Inside a litter drum, this hinged sieve falls shut by its own weight as the drum turns, lets clean litter through and holds back up to 1.5 kg of wet clumps. Grains measure up to 3 x 12 mm, and up to 4.2 kg of them lie on it with the clumps until they have run through. It hangs between two sockets of 4.8 mm bore, 10 mm deep, whose bottoms are 429 mm apart.
Measured from the hinge line in the shut position, the drum's wall lies 40 mm away at the closed end, 80 mm away 84 mm further on, and 116 to 118 mm away from 170 to 379 mm; it then curves in with a radius of about 50 mm. The hinged edge must stay in line with a fixed wall 2.5 mm thick, which the clumps roll onto. It swings through 117 degrees in urine and dust. The drum is ABS. Annual quantity: 20,000.

Urine and constant wetting suggest PP, and clumps release from it easily. PP shrinks more than the ABS drum, so the piece is 426.8 mm long and has 1.1 mm of play at each end.

The plate is 2.5 mm thick, like the wall that it lines up with, and its outline follows the drum's inside. Slots of 6 x 23 mm pass a 3 x 12 mm grain end-on or lying along the slot. At a 9 mm pitch they leave bars 3 mm wide.

The weak place is the long hinged edge, held only by a 4.4 mm pin at each end. A rib 2 mm thick and 35 mm high stiffens it on the side away from the clumps, and runs down to 7 mm near the pins. With a rib of only 18 mm, 1.5 kg spread along the edge would bend it by about 5.5 mm, at 1300 MPa for PP. That is more than twice the thickness of the fixed wall, so the edge would leave its line and the clumps would meet a step. With all the litter still on the screen the edge could sink by about 20 mm at worst, and clumps could slip through the gap into the clean litter.

The drum has room for 35 mm. Rib, pin and the plate's top strip then have a second moment of area of about 10,200 mm⁴. Over the 414 mm between the places where the pins bear, just inside the sockets, the clumps bend them by 5 x 14.7 N x 414³ / (384 x 1300 x 10,200) = 1.0 mm, and the rib's lower ends add 0.2 mm. At 1.2 mm, half the thickness of the fixed wall, the edge stays in line under the clumps. With all the litter, 5.7 kg in place of 1.5 kg, it sinks by about 4.6 mm at worst and is out of line until the litter has run through. That leaves a gap narrower than the slots; whether it holds back the clumps remains to be tested. The same test must show that the screen still falls shut in time with litter left on the rib, which lies almost level while the screen hangs free. The mould parts in the plane of the pins, so plate, pins and slots need no slides.

The model, in build123d:

```python
"""Screen. The x-axis runs through its pins, and the socket at the closed end has its bottom at x = -134.
The plate hangs toward -z. Clumps lie on its -y side; on its +y side is the pocket that takes the sifted litter.
The pocket wall is the fixed wall that the hinged edge lines up with."""

import functools
import math
from build123d import *

def sin(angle):
    return math.sin(math.radians(angle))


def cos(angle):
    return math.cos(math.radians(angle))


def tan(angle):
    return math.tan(math.radians(angle))


def polar(angle, r):
    """y and z from the drum's axis, at an angle from the bottom toward +y."""
    return r * sin(angle), -r * cos(angle)


WALL = 3
DRAFT = 1
RIB_DRAFT = 0.55
DRUM_END = -180
SHOULDER = -137
CONE_END = 36
JOINT = 205
MOUTH_SHOULDER = 298
REAR_NECK_R, SHOULDER_R, CONE_R, DRUM_R, DRUM_ROUND, FRONT_NECK_R = 100, 140, 199, 201, 53, 140
WEB = 3
POCKET_N = 102
SCREEN_AT, SCREEN_T, SCREEN_PIN, SOCKET_H, END_PLAY = 50, 2.5, 4.4, 10, 1.1  # shut, the screen lies flush with the pocket wall; the play is at each end
SCREEN_RIB_T, SCREEN_RIB_H, SCREEN_RIB_END, SCREEN_RIB_RUN = 2, 35, 7, 90  # on the pocket's side of the top edge; it runs down toward both pins
SLOT_W, SLOT_L, SLOT_PITCH, SLOT_ROW = 6, 23, 9, 26
ROLLER_X = (-153.5, 311.5)


def outline(points):
    """A sketch through corners (x, y) or (x, y, radius)."""
    with BuildSketch() as sketch:
        with BuildLine():
            Polyline(*[p[:2] for p in points], close=True)
        make_face()
        for x, y, radius in (p for p in points if len(p) > 2 and p[2] > 0):
            fillet(sketch.vertices().sort_by_distance((x, y, 0))[0], radius)
    face = sketch.sketch.face()
    return face if face.normal_at().Z > 0 else -face


def oblong(x0, x1, y0, y1, radius=0):
    return outline([(x0, y0, radius), (x1, y0, radius), (x1, y1, radius), (x0, y1, radius)])


def prism(face, root, tip, draft=0.0, on=Plane.XY, mode=Mode.ADD):
    """The face extruded from root to tip, narrowing by the draft."""
    face = on.offset(root).from_local_coords(face if tip > root else -face)
    extrude(face, abs(tip - root), taper=draft, mode=mode)


def pad(x0, x1, y0, y1, root, tip, radius=0, draft=DRAFT, on=Plane.XY, mode=Mode.ADD):
    prism(oblong(min(x0, x1), max(x0, x1), min(y0, y1), max(y0, y1), radius), root, tip, draft, on, mode)


def turned(points, at=((0, 0),), on=Plane.XY, mode=Mode.ADD):
    """A profile (r, z) revolved about the plane's normal, at each of the places."""
    body = Solid.revolve(Plane.XZ.from_local_coords(points if isinstance(points, Face) else outline(points)), 360, Axis.Z)
    add([body.moved(on.location * Pos(x, y)) for x, y in at], mode=mode)


def neck_radius(x):
    """The necks are drafted, and have their full size where the rollers run."""
    return REAR_NECK_R + (x - ROLLER_X[0]) * tan(RIB_DRAFT) if x < JOINT else FRONT_NECK_R + (ROLLER_X[1] - x) * tan(RIB_DRAFT)


def drum_radius(x):
    """Between the shoulders: the cone, the barrel and the round."""
    cone = SHOULDER_R + (CONE_R - SHOULDER_R) * (x - SHOULDER) / (CONE_END - SHOULDER)
    barrel = CONE_R + (DRUM_R - CONE_R) * (x - CONE_END) / (JOINT - CONE_END)
    rounded = DRUM_R - DRUM_ROUND + math.sqrt(max(DRUM_ROUND ** 2 - max(x + DRUM_ROUND - MOUTH_SHOULDER, 0) ** 2, 0))
    return min(cone, barrel, rounded)


def drum_profile(inset):
    """Half the drum's section as (r, x), without the front neck."""
    corner = max(5 - inset, 1)
    return outline([(0, DRUM_END + inset), (neck_radius(DRUM_END + inset) - inset, DRUM_END + inset, corner), (neck_radius(SHOULDER + inset) - inset, SHOULDER + inset, 1 + inset),
                    (SHOULDER_R - 0.72 * inset, SHOULDER + inset, corner), (CONE_R - inset, CONE_END + 0.18 * inset, 60 - inset), (DRUM_R - inset, JOINT - WEB / 2), (DRUM_R - inset, JOINT + WEB / 2),
                    (DRUM_R - 1 - inset, MOUTH_SHOULDER - inset, DRUM_ROUND - inset), (0, MOUTH_SHOULDER - inset)])


def drum_plane(angle):
    """A plane across the drum whose x points out at that angle."""
    return Plane((0, 0, 0), x_dir=(0, *polar(angle, 1)), z_dir=(1, 0, 0))


@functools.cache
def drum_form(inset=0.0):
    with BuildPart() as form:
        turned(drum_profile(inset), on=drum_plane(270))
    return form.part


@functools.cache
def drum_room(inset):
    """The drum's inside, with end play for the long polypropylene pieces."""
    with BuildPart() as room:
        add(drum_form(inset).moved(Pos(END_PLAY - inset + WALL, 0, 0)))
        add(drum_form(inset).moved(Pos(inset - WALL - END_PLAY, 0, 0)), mode=Mode.INTERSECT)
    return room.part


def screen_depth(x):
    """How far the drum's wall lies from the pins of the shut screen."""
    return math.sqrt((drum_radius(x) - WALL) ** 2 - (POCKET_N + SCREEN_T) ** 2) - SCREEN_AT


start, end, r = SHOULDER + WALL + END_PLAY, MOUTH_SHOULDER - WALL - END_PLAY, SCREEN_PIN / 2
edge = section(drum_room(WALL + 0.1), Plane.XZ.offset(-POCKET_N - SCREEN_T)).face()
slots = [(x, -z) for x in range(int(start) + 16, int(end) - 12, SLOT_PITCH) for z in range(18, DRUM_R, SLOT_ROW) if z + SLOT_L / 2 + 5 < min(screen_depth(x - SLOT_W), screen_depth(x + SLOT_W))]
first, last = start + SOCKET_H + 0.5, end - SOCKET_H - 0.5
with BuildPart() as rib:  # stiffens the top edge under the clumps
    pad(first, last, -SCREEN_RIB_T / 2, SCREEN_RIB_T / 2, 0, -SCREEN_RIB_H, draft=RIB_DRAFT, on=Plane.XZ)
    for x, way in ((first, 1), (last, -1)):
        prism(outline([(x, SCREEN_RIB_END), (x + way * SCREEN_RIB_RUN, SCREEN_RIB_H), (x, SCREEN_RIB_H)]), -SCREEN_RIB_T, SCREEN_RIB_T, mode=Mode.SUBTRACT)
with BuildPart() as screen:
    extrude(edge.moved(Pos(0, -POCKET_N - SCREEN_T / 2, SCREEN_AT)), SCREEN_T, dir=(0, -1, 0))
    prism(outline([(start - 1, -DRUM_R), (end + 1, -DRUM_R), (end + 1, -6), (last, -6), (last, 0), (first, 0), (first, -6), (start - 1, -6)]), -3, 3, on=Plane.XZ, mode=Mode.INTERSECT)
    turned([(0, start), (r - 1, start), (r, start + 1.5), (r, end - 1.5), (r - 1, end), (0, end)], on=drum_plane(0))
    with BuildSketch(Plane.XZ):
        with Locations(*slots):
            SlotOverall(SLOT_L, SLOT_W, rotation=90)
    extrude(amount=SCREEN_T, both=True, mode=Mode.SUBTRACT)
    add(rib.part)

result = screen.part
```
